We need the front, slope and top of a hood over the drive unit of a battery machine; separate plates close its two sides. 150 a year.

All sizes in mm from the front axle's centre, x rearward, z up:
- Under it: a gear housing of radius 66 round (−55, 125), and moving leads that rise to z = 265 between x = 60 and 215.
- Behind it: a fixed compartment whose front is at x = 251 and whose flanks are 271 from the centreline. The hood slides 50 to each side past it and should end level with a flank, within 2.
- Beside it: tyres with their inner faces 243 from the centreline. They reach forward to x = −205, and the hood should stay behind that.
- Outdoor use, rain, knocks from site traffic.

One sheet can cover front, slope and top, so there is no seam to weld or to leak. It is 2 mm DC01, laser-cut and folded twice, and painted against rust once the side plates are welded on.

The front stands at x = −184, 21 mm behind the tyres' front, and runs from 69 below the axle to 170 above it. The slope then rises to 293 at x = −46 and passes the gear housing with about 50 mm to spare. The top climbs gently to 330 at x = 248. That leaves about 39 mm over the moving leads at their tightest place, and 3 mm to the compartment, so the hood can slide past.

The width follows from the side travel: 271 − 50 = 221, so I take 222 each side, 444 in all. At full travel the flank stands 1 mm proud of the compartment, and 21 mm remain to each tyre.

The model, in CadQuery:

```python
"""Hood skin.

HOOD gives the outer corners as x from the axle and height above the floor; the axle's centre is 205 up.
The part's origin is the lower outer edge of the front, at mid-width; x points to the rear, y up, z across.
"""

import cadquery as cq

SKIN = 2
HOOD_HALF = 222
HOOD = [(-184, 136), (-184, 375), (-46, 498), (248, 535)]


def inset(path, by):
    """The path moved to its right-hand side."""
    ways = [(cq.Vector(*b) - cq.Vector(*a)).normalized() for a, b in zip(path, path[1:])]
    rights = [cq.Vector(w.y, -w.x) for w in ways]
    moved = [cq.Vector(*p) + (a + b) * (by / (1 + a.dot(b))) for p, a, b in zip(path, rights[:1] + rights, rights + rights[-1:])]
    return [(p.x, p.y) for p in moved]


def bends(path):
    """Selects the edges across the sheet at the two inner corners of the path."""
    first, second = [cq.selectors.NearestToPointSelector((x, y, 0)) for x, y in path[1:-1]]
    return first + second


inside = inset(HOOD, SKIN)

skin = (
    cq.Workplane("XY")
    .polyline(HOOD + inside[::-1])
    .close()
    .extrude(HOOD_HALF, both=True)
    .edges(bends(HOOD))
    .fillet(2 * SKIN)
    .edges(bends(inside))
    .fillet(SKIN)
    .translate((-HOOD[0][0], -HOOD[0][1], 0))
)

result = skin
```
